Where up to five motor leads, 4.5 mm thick and 8 mm apart, leave a rover's body through a side window, an upper jaw must hold them so that a tug never reaches the plugs inside. From the middle of the row, two M3 studs stand out of the wall 14 mm to each side and 13 mm up, the lid is 23 mm up, and a straight lower bar has M3 threads 28 mm to each side. Both jaws are lined with rubber strips, 42 x 12 x 3 mm, which should close to a gap of 3 mm; two blocks a year.

The grip should depend on the metal's shape and not on how hard someone turns a screw. The block therefore has a lug at each end that reaches 4.5 mm below the leads' middle, and the lower bar is drawn up hard against both. With the jaw face 4.5 mm above the middle and 3 mm of rubber on each side, 3 mm is left. Every lead then sinks 0.75 mm into each strip.

The recess between the lugs is 46 mm long, which gives the strips 2 mm at each end to bulge. The lugs are 14 mm high with 3.4 mm holes for the clamping screws. The middle rises to 19 mm round the stud holes and stays 4 mm below the lid.

All this is one flat outline, so the block is laser-cut from 12 mm 6061-T6 plate, as thick as the strips are wide. The holes are drilled in a jig, and the block is anodised.

The lugs owe their height to the neck by which each hangs on the middle, between the recess's corner and the foot of the step above the lug. With lugs 10 mm high it would be only 1.4 mm thick. In 12 mm plate the laser can burn such a neck away, and drawing up the bar can bend or crack it, which would open the gap. At 14 mm the neck is 5.1 mm thick. The clamping screws are M3 x 20, which leaves 6 mm for the bar's threads, and their heads stay well below the lid.

CAD program (FreeCAD, mm):

```python
"""Grip block, drawn lying flat: x runs along the row of leads, y is up, and the origin is in the middle of the row."""

import FreeCAD as App
import Part
from FreeCAD import Vector

CLEAR = {2: 2.4, 3: 3.4, 4: 4.5, 5: 5.5, 6: 6.6, 8: 8.5}  # clearance holes
GRIP, GRIP_GAP = (42, 12, 3), 3  # two rubber strips, and what is left between them with the clamp shut: each lead sinks 0.75 into each, and holds about 60 N
GRIP_JAW, GRIP_NOTCH = GRIP_GAP / 2 + GRIP[2], GRIP[0] + 4  # the jaws' faces, from the leads' middle, and the room for the strips to bulge
GRIP_L = 66
GRIP_LUG = 14  # leaves a neck of 5.1 mm between the recess's corner and the foot of the step
GRIP_SCREW = 28
GRIP_H = 19
GRIP_STUDS = [(-14, 13), (14, 13)]


def bored(point, normal, d, depth):
    """A flat-bottomed or through hole, from a place on a face, with the normal out of the metal."""
    return Part.makeCylinder(d / 2, depth, point, -normal)


end, notch, lug = GRIP_L / 2, GRIP_NOTCH / 2, GRIP_LUG - GRIP_JAW
half = [(notch, GRIP_JAW), (notch, -GRIP_JAW), (end, -GRIP_JAW), (end, lug), (notch + 1, lug), (notch + 1, GRIP_H)]
points = [Vector(x, y, 0) for x, y in half + [(-x, y) for x, y in half[::-1]]]
flat = Part.Face(Part.makePolygon(points + points[:1]))
clamp = flat.extrude(Vector(0, 0, GRIP[1]))

# the two upright edges at the top corners
corners = [
    e for e in clamp.Edges
    if abs(e.CenterOfMass.y - GRIP_H) < 0.01 and abs(e.CenterOfMass.z - GRIP[1] / 2) < 0.01
]
clamp = clamp.makeFillet(3, corners)

holes = [bored(Vector(x, y, GRIP[1]), Vector(0, 0, 1), CLEAR[3], GRIP[1]) for x, y in GRIP_STUDS]
holes += [bored(Vector(k * GRIP_SCREW, lug, GRIP[1] / 2), Vector(0, 1, 0), CLEAR[3], GRIP_LUG) for k in (1, -1)]

result = clamp.cut(holes)
Part.show(result)
```
